The nose of a spraying drone needs a removable top cover over its electronics. Datum: floor under the aircraft's centre, x left, y aft, z up, in mm; both sides are alike.

- Four posts carry it: (±76, -388) and (±84, -312), tops at z 584.6, for 3.5 mm tapping screws.
- A radar, 108 across and 144 tall, stands at (0, -348) from z 588 up. It stays in place when the cover comes off.
- A stereo camera and its bar, 188 wide and 26 high, mount on the front at z 571, y -420, with M3 screws at x ±38 and a lead at x 55. The lead is 155 long and plugs in inside the electronics' case, at (61, -300), z 525.
- The belly shell meets it at z 505, with corners at (62, -457), (139, -402) and (164, -290).
- The front arms' hinges stand at its sides, outside x 150 and aft to y -170, up to z 535. Their front slants from (150, -240) to (200, -290), with the latches up to 30 before it, below z 520.
- Behind is the tank, with corners at (97, -212) and (153, -120).
- Blade tips sweep 635 round (±657.5, -702.5), at z 605. Stay below 595 there.
- The electronics, sealed in their own case, need air.
- Sun, rain, hosing. 20,000 a year.

This is a large, light cover that lives in the sun, so I mould it in ASA with a 2.4 mm wall. Flat facets with edges of 7 mm radius keep it stiff without ribs.

The roof lies at z 587, which puts it on the posts and leaves the blade tips their room. The radar stays behind when the cover is lifted, so the roof has a round opening of 110 mm, 1 mm clear all round, and the cover passes straight over it. The camera's lead must allow this too: the roof has to rise 147 mm to clear the radar's top at z 732, which puts the lead's ends about 230 mm apart, so a lead of 155 that plugs in inside the case would hold the cover down. I therefore ask the lead's designer for 400 mm, which leaves 170 to spare, and for a plug inside the nose, sealed against the water that the slots let in. A four-pole M8 one, about 10 mm across, passes the 12 mm hole. The cover is then lifted over the radar and unplugged.

A raised hood at the front gives the camera a nearly upright face, with two 3.4 mm holes and one of 12 mm for the lead and its plug. These are drilled afterwards, because they lie across the mould's draw.

At the back the plan is cut out round the tank's corners. The electronics have their own sealed case, so air can enter freely: seven slots of 24 x 3 mm lie on each side of the radar, with one more in each side of the brow.

CAD program (CadQuery, mm):

```python
"""Upper shell."""

from math import atan2, cos, radians, sin, tan
import cadquery as cq

WALL_R = 1.5
SHELL_WALL = 2.4
SHELL_R = 7
CHINE_Z = 505
NOSE_TOP = 587
NOSE_CHINE = [(62, -457), (139, -402), (164, -290)]
NOSE_BROW = [(58, -451, 542), (131, -396, 542), (104, -335, NOSE_TOP - 2), (140, -262, NOSE_TOP - 2), (158, -280, 566), (158, -80, NOSE_TOP - 2), (178, -70, CHINE_Z - 15)]
NOSE_BAY = [(100, -215), (158, -121), (196, -104), (196, -20)]
BROW_VENT = [(104, -407.5), (122, -394), (119.6, -390.8), (101.6, -404.3)]
NOSE_HOOD = [(99, -421, 528), (93, -419, NOSE_TOP), (106, -290, NOSE_TOP), (116, -280, 528)]
NOSE_SILL = [(-298, CHINE_Z), (-276, 541), (-190, 541), (-100, 556)]  # lower edge over the hinges, (y, z)
BAR_Z = 571
BAR_LEAD = 55  # its hole of 12 also passes the lead's M8 plug
BAR_SCREWS = [(-38, 0), (38, 0)]
SHELL_POSTS = [(76, -388), (84, -312), (-84, -312), (-76, -388)]
RADAR_Y = -348
RADAR_D = 108


def about_y(half):
    return half + [(-x, *rest) for x, *rest in half[::-1]]


def inset(points, by):
    """The counterclockwise outline moved inward."""
    spots = [cq.Vector(*p) for p in points]
    moved = []
    for a, b, c in zip(spots[-1:] + spots, spots, spots[1:] + spots[:1]):
        u, v = (a - b).normalized(), (c - b).normalized()
        m = b + (u + v) * (by / v.cross(u).z)
        moved.append((m.x, m.y))
    return moved


def rounded(points, r):
    """A polygon with corners of radius r."""
    return cq.Sketch().polygon(points + points[:1]).vertices().fillet(r)


def hull_facets(points):
    """A point and the outward normal of each facet of the convex hull."""
    spots = [cq.Vector(*p) for p in points]
    facets = {}
    for a in spots:
        for b in spots:
            for c in spots:
                normal = (b - a).cross(c - a)
                if normal.Length < 1e-6:
                    continue
                normal = normal.normalized()
                heights = [(p - a).dot(normal) for p in spots]
                if max(heights) < 1e-6:
                    corners = frozenset(i for i, h in enumerate(heights) if h > -1e-6)
                    facets.setdefault(corners, (a, normal))
    return list(facets.values())


def faceted(half, r, wall=0):
    """A symmetric body with flat facets through its corners and edges of radius r; with a wall, the room inside it."""
    core = cq.Workplane().box(3000, 3000, 3000)
    for spot, normal in hull_facets(about_y(half)):
        plane = cq.Plane(origin=spot - normal * r, normal=normal)
        core = core.cut(cq.Workplane(plane).box(9000, 9000, 9000, centered=(True, True, False)))
    grown = core.solids().val().shell([], r - wall)
    skin = max(grown.Shells(), key=lambda s: s.Area())
    return cq.Workplane(obj=cq.Solid.makeSolid(skin))


def upper_body(wall):
    nose = faceted([(x + 2.5, y - 2.5, CHINE_Z - 15) for x, y in NOSE_CHINE] + NOSE_BROW, SHELL_R, wall)
    hood = faceted(NOSE_HOOD, SHELL_R, wall)
    body = nose.union(hood)
    if wall:
        return body

    def in_root(edge):
        """Whether the edge lies where the hood meets the nose."""
        middle = cq.Vertex.makeVertex(*edge.positionAt(0.5).toTuple())
        return all(middle.distance(part.val()) < 1e-3 for part in (nose, hood))

    return body.edges().filter(in_root).fillet(WALL_R)


BAR_LEAN = atan2(NOSE_HOOD[1][1] - NOSE_HOOD[0][1], NOSE_HOOD[1][2] - NOSE_HOOD[0][2])
BAR = cq.Plane(
    origin=(0, NOSE_HOOD[1][1] - (NOSE_TOP - BAR_Z) * tan(BAR_LEAN), BAR_Z),
    xDir=(1, 0, 0),
    normal=(0, -cos(BAR_LEAN), sin(BAR_LEAN)),
)


def upper_moulding():
    # in the brow and beside the radar
    brow_vent = cq.Workplane(origin=(0, 0, 530)).polyline(BROW_VENT).close().extrude(NOSE_TOP - 530).edges("|Z").fillet(1.5)
    radar_vents = (
        cq.Workplane(origin=(0, 0, NOSE_TOP - 8))
        .pushPoints([(76, y + 1.5) for y in range(-368, -325, 7)])
        .rect(24, 3)
        .extrude(9)
        .edges("|Z")
        .fillet(1)
    )
    vents = brow_vent.union(radar_vents).mirror("YZ", union=True)

    sill = (
        cq.Workplane("YZ")
        .polyline([(-500, CHINE_Z), *NOSE_SILL, (0, NOSE_SILL[-1][1]), (0, 400), (-500, 400)])
        .close()
        .extrude(200, both=True)
    )

    # round the tank
    bay = about_y(NOSE_BAY)
    tank = (
        cq.Workplane(origin=(0, 0, 480))
        .placeSketch(
            rounded(inset(bay, 140 * tan(radians(1))), 10),
            rounded(bay, 10).moved(cq.Location(cq.Vector(0, 0, 140))),
        )
        .loft(ruled=True)
    )

    radar_r = RADAR_D / 2 + 1
    radar = cq.Solid.makeCone(radar_r, radar_r + 9 * tan(radians(1)), 9, cq.Vector(0, RADAR_Y, NOSE_TOP - 8), cq.Vector(0, 0, 1))
    posts = cq.Workplane(origin=(0, 0, NOSE_TOP - 8)).pushPoints(SHELL_POSTS).circle(3.9 / 2).extrude(9)

    return (
        upper_body(0)
        .cut(upper_body(SHELL_WALL))
        .cut(sill)
        .cut(tank)
        .cut(cq.Workplane(obj=radar))
        .cut(posts)
        .cut(vents)
    )


blank = upper_moulding()
screw_holes = cq.Workplane(BAR).pushPoints(BAR_SCREWS).circle(3.4 / 2).extrude(-4)
lead_hole = cq.Workplane(BAR).center(BAR_LEAD, 0).circle(12 / 2).extrude(-4)

result = blank.cut(screw_holes).cut(lead_hole)
```
